Please design the piece that ties a rail's guide block, an air cylinder's rod and an upright together. Datum: the centre of the block's mounting face, z pointing away from the rail, x along it.

The block is 34 mm wide in y and has M4 threads 6 mm deep at y = ±13. The rod has an M6 thread and arrives along x at y = 22, z = -0.5; its lock nut bears at x = 23, and 10 mm of thread is there to screw in. The upright is a plate 42 mm wide in x, standing along y, its back at z = 8.5. It has M4 clearance holes at x = ±14, y = 0, and a 3 mm dowel hole at the centre.

The rod pushes with 111 N. In set-up someone may press 100 N along y, 151 mm out from the block's face. One design must serve both hands of carriage, turned end for end. 20 a year, indoors.

The rod passes beside the block, so the piece is a plate with a lug that drops 6.5 mm past the mounting face. The lug's inner side runs 0.05 mm from the block's flank and squares the adapter to the rail. The M6 thread is 12 mm deep for 10 mm of rod.

On the front, a channel 42.1 mm wide with 3.5 mm lips lines the upright up, and a pressed dowel fixes its height. The block's M4 heads are sunk 4.5 mm into the 8.5 mm plate, so the upright lies flat over them. Leaning on the head makes 15 N m, which puts about 0.5 kN on the outer block screw, well within an M4.

It is milled from 6061-T6 and anodised: channel and holes from the front, the seat from the back, then the rod thread. Turned 180 degrees, the same piece fits the other carriage.

The part in build123d (millimetres):

```python
"""Adapter. Seat for the guide block on z = 0; the lug takes the piston rod and shoulders on the block's side."""

import math
from build123d import *

PITCH = {2: 0.4, 2.5: 0.45, 3: 0.5, 4: 0.7, 5: 0.8, 6: 1.0, 8: 1.0}  # coarse, but for M8 x 1
CLEAR = {2.5: 2.9, 3: 3.4, 4: 4.5}
HEAD_BORE = {3: (6.2, 3.5), 4: (7.6, 4.5)}  # counterbores for ISO 4762 heads: diameter, depth
DRILL_POINT = 140
DOWEL_PRESS = 2.98
SEAT_DEPTH = 1.5
GUIDE_H = 24
BLOCK_H = GUIDE_H - SEAT_DEPTH
BLOCK_W = 34
BLOCK_HOLE_SPAN = 26
CYL_OFFSET = 22
CYL_STAND = 22
ROD_D = 6
ADAPTER_L, ADAPTER_W, ADAPTER_T, ADAPTER_LIP = 46, 36, 8.5, 3.5
LUG_TOP, LUG_DROP = 29, 6.5
ROD_THREAD, ROD_DRILL = 12, 15
UPRIGHT_W = 42
UPRIGHT_SCREW_X = 14
BOTTOM = (Align.CENTER, Align.CENTER, Align.MIN)
TOP = (Align.CENTER, Align.CENTER, Align.MAX)
X = Vector(1, 0, 0)


def facing(at, out, x_dir=None):
    """A place on a face, with z pointing out of it."""
    return Plane(Vector(at), x_dir=x_dir, z_dir=Vector(out)).location


def point_length(d):
    return d / 2 / math.tan(math.radians(DRILL_POINT / 2))


def blind_hole(d, depth):
    """A drilled hole with its point, at the present locations."""
    tip = Solid.make_cone(0, d / 2, point_length(d), Plane((0, 0, -depth - point_length(d))))
    add(Solid.make_cylinder(d / 2, depth, Plane((0, 0, -depth))).fuse(tip), mode=Mode.SUBTRACT)


def bore(d, depth):
    Cylinder(d / 2, depth, align=TOP, mode=Mode.SUBTRACT)


def tapped_hole(size, thread, drilled):
    blind_hole(size - PITCH[size], drilled)
    bore(size, thread)


def screw_hole(size, through, depth=None):
    bore(CLEAR[size], through)
    bore(HEAD_BORE[size][0], depth or HEAD_BORE[size][1])


BLOCK_SCREWS = [(0, s * BLOCK_HOLE_SPAN / 2) for s in (-1, 1)]
UPRIGHT_SCREWS = [(s * UPRIGHT_SCREW_X, 0) for s in (-1, 1)]
CHANNEL_SPAN, SHOULDER_Y = UPRIGHT_W + 0.1, BLOCK_W / 2 + 0.05
ROD_HOLE = (ADAPTER_L / 2, CYL_OFFSET, CYL_STAND - BLOCK_H)

with BuildPart() as adapter:
    Box(ADAPTER_L, ADAPTER_W, ADAPTER_T + ADAPTER_LIP, align=BOTTOM)
    with Locations((0, 0, ADAPTER_T)):
        Box(CHANNEL_SPAN, ADAPTER_W, ADAPTER_LIP, align=BOTTOM, mode=Mode.SUBTRACT)
    with Locations((0, SHOULDER_Y, -LUG_DROP)):
        Box(ADAPTER_L, LUG_TOP - SHOULDER_Y, ADAPTER_T + LUG_DROP, align=(Align.CENTER, Align.MIN, Align.MIN))
    with Locations((0, 0, ADAPTER_T)):
        with Locations(*BLOCK_SCREWS):
            screw_hole(4, ADAPTER_T)
        with Locations(*UPRIGHT_SCREWS):
            bore(4, ADAPTER_T)
        bore(DOWEL_PRESS, ADAPTER_T)
    with Locations(facing(ROD_HOLE, X)):
        tapped_hole(ROD_D, ROD_THREAD, ROD_DRILL)

result = adapter.part
```
